Warm air collects under the deck of a steam steriliser's cabinet. The front panel closes the cabinet between two side panels and lets that air out.

Requirements, from the middle of the panel's outer face (x = 0, y = 0, y inward) and the cabinet's lower edge (z = 0):
- side panels end at x = ±215;
- the base tray's front wall is 422 wide, with its face at y = 1 and its underside at z = 1; screw pilots at x = ±140, y = 15, driven from below;
- the deck's skirt covers the panel above z = 696, with M4 screws from outside at x = 0 and ±205, z = 704; the deck's underside is at z = 713.5;
- at least 1800 mm² of air opening, close under the skirt, and none that admits a 12 mm finger;
- removable, wiped with ethanol;
- 600 a year.

For the air I cut twelve upright slots, 31 × 6 mm, at 30 mm pitch. Each opens 178 mm², so together they give 2140 mm², and 6 mm keeps fingers out. They end at z = 687.5, 8.5 mm below the skirt, where the warmest air can still escape.

The panel is 1 mm 304 sheet, laser cut and bent. It is 428 wide, which leaves a 1 mm seam on each side. Its side edges fold back 12 mm for stiffness, and these lips pass the base wall with 2 mm to spare.

A 22 mm hem goes under the base and takes two screws through 4.5 mm holes. The top row has 5.4 mm holes for M4 clinch nuts, since the sheet is too thin to tap. The outer ones stay about 4 mm clear of the bends, so they remain round.

Left as the laser cuts them, the edges would be sharp, and could cut a hand that wipes across the slots or lifts the panel off. So the slots and the free edges of the sheet, lips and hem have a 0.25 mm chamfer on both faces; the clinch nuts' holes stay as cut, since the nuts need their full edge to grip.

CAD program (FreeCAD, mm):

```python
"""Front panel."""

import math

import FreeCAD as App
import Part
from FreeCAD import Vector

PANEL_Z, PANEL_TOP, PANEL_T = 60, 771, 1
SEAM_X = 214
LIP = 12
HEM = 22
VENTS, VENT_PITCH, VENT_L, VENT_W, VENT_Z = 12, 30, 31, 6, 732
SCREW_Z = 764
FRONT_SCREWS = (-205, 0, 205)
CLEAR = 4.5
CLINCH = 5.4
EDGE_BREAK = 0.25  # chamfer on the open cut edges
HEM_SCREW, HEM_IN = 140, 15
X, Y, Z = Vector(1, 0, 0), Vector(0, 1, 0), Vector(0, 0, 1)


def holes(piece, places, d, way=Z):
    """Drills the piece from points on a face that looks along way."""
    return piece.cut([Part.makeCylinder(d / 2, 8, p - way * 4, way) for p in places])


def flange(middle, out, up, length, rise, t):
    """A square bend and its leg, on the edge whose middle on the sheet's outer face is given."""
    r = t
    along = out.cross(up)
    start = middle - along * (length / 2)
    c = math.sqrt(0.5)

    def at(u, v):
        return start + out * u + up * v

    outer = Part.Arc(at(0, 0), at((r + t) * c, (r + t) * (1 - c)), at(r + t, r + t))
    inner = Part.Arc(at(r, r + t), at(r * c, r + t - r * c), at(0, t))
    leg = Part.makePolygon([at(r + t, r + t), at(r + t, rise), at(r, rise), at(r, r + t)])
    edge = Part.LineSegment(at(0, t), at(0, 0))
    profile = Part.Wire([outer.toShape()] + leg.Edges + [inner.toShape(), edge.toShape()])
    return Part.Face(profile).extrude(along * length)


def break_edges(piece, length, rise):
    """Chamfers the cut edges on both faces. Lines of the full length are bends or joints, unless they lie at the rise."""
    edges = [e for e in piece.Edges if e.Length > PANEL_T + 0.1
             and (e.Length < length - 0.1 or e.CenterOfMass.y > rise - 0.1)]
    return piece.makeChamfer(EDGE_BREAK, edges)


def vent(x, z):
    """Cutter for one upright slot, through the sheet."""
    r, h = VENT_W / 2, (VENT_L - VENT_W) / 2
    y = -1
    a, b = Vector(x - r, y, z - h), Vector(x + r, y, z - h)
    c, d = Vector(x + r, y, z + h), Vector(x - r, y, z + h)
    profile = Part.Wire([
        Part.Arc(a, Vector(x, y, z - h - r), b).toShape(),
        Part.LineSegment(b, c).toShape(),
        Part.Arc(c, Vector(x, y, z + h + r), d).toShape(),
        Part.LineSegment(d, a).toShape(),
    ])
    return Part.Face(profile).extrude(Y * (PANEL_T + 2))


def vented_panel(bottom):
    """Outer face on y = 0, lips toward +y, z from the cabinet's lower edge."""
    t, high, middle = PANEL_T, PANEL_TOP - PANEL_Z - bottom, (PANEL_TOP - PANEL_Z + bottom) / 2
    width = 2 * SEAM_X - 4 * t
    sheet = Part.makeBox(width, t, high, Vector(-width / 2, 0, bottom))
    sheet = sheet.cut([vent((i - (VENTS - 1) / 2) * VENT_PITCH, VENT_Z - PANEL_Z)
                       for i in range(VENTS)])
    lips = [flange(Vector(s * (SEAM_X - 2 * t), 0, middle), X * s, Y, high, LIP, t)
            for s in (-1, 1)]
    panel = break_edges(sheet.multiFuse(lips).removeSplitter(), high, LIP)  # before the clinch nuts' holes, which stay sharp
    return holes(panel, [Vector(x, 0, SCREW_Z - PANEL_Z) for x in FRONT_SCREWS], CLINCH, way=Y)


panel = vented_panel(2 * PANEL_T)
hem_l = 2 * SEAM_X - LIP
hem = break_edges(flange(Vector(0, 0, 2 * PANEL_T), Z * -1, Y, hem_l, HEM, PANEL_T), hem_l, HEM)
root = Part.makeBox(hem_l, PANEL_T, PANEL_T, Vector(-hem_l / 2, 0, 2 * PANEL_T))  # full thickness where the hem joins the sheet
panel = panel.multiFuse([hem, root]).removeSplitter()
panel = holes(panel, [Vector(s * HEM_SCREW, HEM_IN, 0) for s in (-1, 1)], CLEAR)

result = panel
Part.show(result)
```
